Three small blades of a robotic mower swing under this disc, which turns at 2,300 rpm both ways, in wet grass and among stones. Heights are from the blades' lower face. The pivots stand at 94 mm radius, 120° apart; each screws into a flanged M4 insert, 6.3 mm in diameter and 8 mm long, whose lower end must lie at 1.5 mm. Each blade is 35 mm long and 18 mm wide, with its pivot 9 mm from the inner end. It pulls outward with 15 N, and the motor gives 0.4 N m at peak. A metal hub bears on the disc from above at 11.5 mm, with a 14 mm spigot and three M4 threads at 17 mm radius. Below the middle, a freely turning hub reaches up to 3.5 mm within 20 mm radius. The guard's underside falls from 25.5 mm at 32 mm radius to 15 mm at 116 mm. We build 40,000 a year.

The disc has two levels to meet: low at the pivots and high in the middle. It is flat at 1.5 mm from 60 mm radius outward and rises as a cone to 8 mm at the centre. There the M4 heads, 2.2 mm high, still clear the hub below by 2.3 mm.

PA6-GF30 stands the knocks, and its own spin stresses it little: at the 104 mm rim, 25 m/s gives about 0.9 MPa. The plate is 3.5 mm thick.

A rim up to 9 mm and six radial ribs stiffen the flat part. The 104 mm radius also covers a blade that has folded right back.

Bosses of 12.5 mm hold the inserts in 6.22 mm bores. The inserts go in from above, so a downward pull on a blade seats the insert's flange on its boss. The mould draws straight, with the gate on the rim.

CAD program (CadQuery, mm):

```python
"""Blade disc."""

import math
import cadquery as cq

WALL = 3.5  # thickness of the plate
DISC_R, DISC_SEAT, DISC_SCREW, BLADES, BLADE_R = 104, 8, 17, 3, 94
BLADE_PLAY = 1.5
INSERT_D = 6.3
INSERT_L = 8


def tan(degrees):
    return math.tan(math.radians(degrees))


def turned(profile, x=0):
    """The profile (radius, z), turned about the upright axis at x."""
    return cq.Workplane("XZ", origin=(x, 0, 0)).polyline(profile).close().revolve(360, (0, 0, 0), (0, 1, 0))


def peg(x, y, z0, z1, d, draft=0.6):
    """A round boss, d across at z0, narrowing toward z1."""
    long = z1 - z0
    return cq.Workplane(obj=cq.Solid.makeCone(d / 2, d / 2 - long * tan(draft), long, cq.Vector(x, y, z0), cq.Vector(0, 0, 1)))


def bore(x, mouth, floor, d, lead=0.4):
    """A hole with a lead-in at its mouth."""
    return turned([(0, mouth), (d / 2 + lead, mouth), (d / 2, mouth - lead), (d / 2, floor), (0, floor)], x)


def rib(x0, x1, y0, y1, root, tip, draft=0.6):
    inset = 2 * (tip - root) * tan(draft)
    return (
        cq.Workplane("XY", origin=((x0 + x1) / 2, (y0 + y1) / 2, root))
        .rect(x1 - x0, y1 - y0)
        .workplane(offset=tip - root)
        .rect(x1 - x0 - inset, y1 - y0 - inset)
        .loft(ruled=True)
    )


def round_about(shape, count):
    return [shape.rotate((0, 0, 0), (0, 0, 1), 360 * k / count) for k in range(count)]


low, t = BLADE_PLAY, WALL
disc = turned([
    (7.1, DISC_SEAT), (26, DISC_SEAT), (60, low), (DISC_R, low), (DISC_R - 0.2, 9),
    (DISC_R - 2.4, 9), (DISC_R - 2.6, low + t), (60.3, low + t), (26.3, DISC_SEAT + t), (7.1, DISC_SEAT + t),
])

for boss in round_about(peg(BLADE_R, 0, low + 1, low + INSERT_L, 12.5), BLADES):
    disc = disc.union(boss)

for k in range(2 * BLADES):
    end = BLADE_R - 4 if k % 2 == 0 else DISC_R - 1.5
    disc = disc.union(rib(48, end, -1, 1, low + 2.6, 8).rotate((0, 0, 0), (0, 0, 1), 360 * k / (2 * BLADES)))

for hole in round_about(bore(BLADE_R, low + INSERT_L, low, INSERT_D - 0.08, lead=0.3), BLADES):
    disc = disc.cut(hole)

screws = (
    cq.Workplane("XY", origin=(0, 0, DISC_SEAT - 1))
    .polarArray(DISC_SCREW, 60, 360, BLADES)
    .circle(4.5 / 2)
    .extrude(5)
)
disc = disc.cut(screws)

result = disc
```
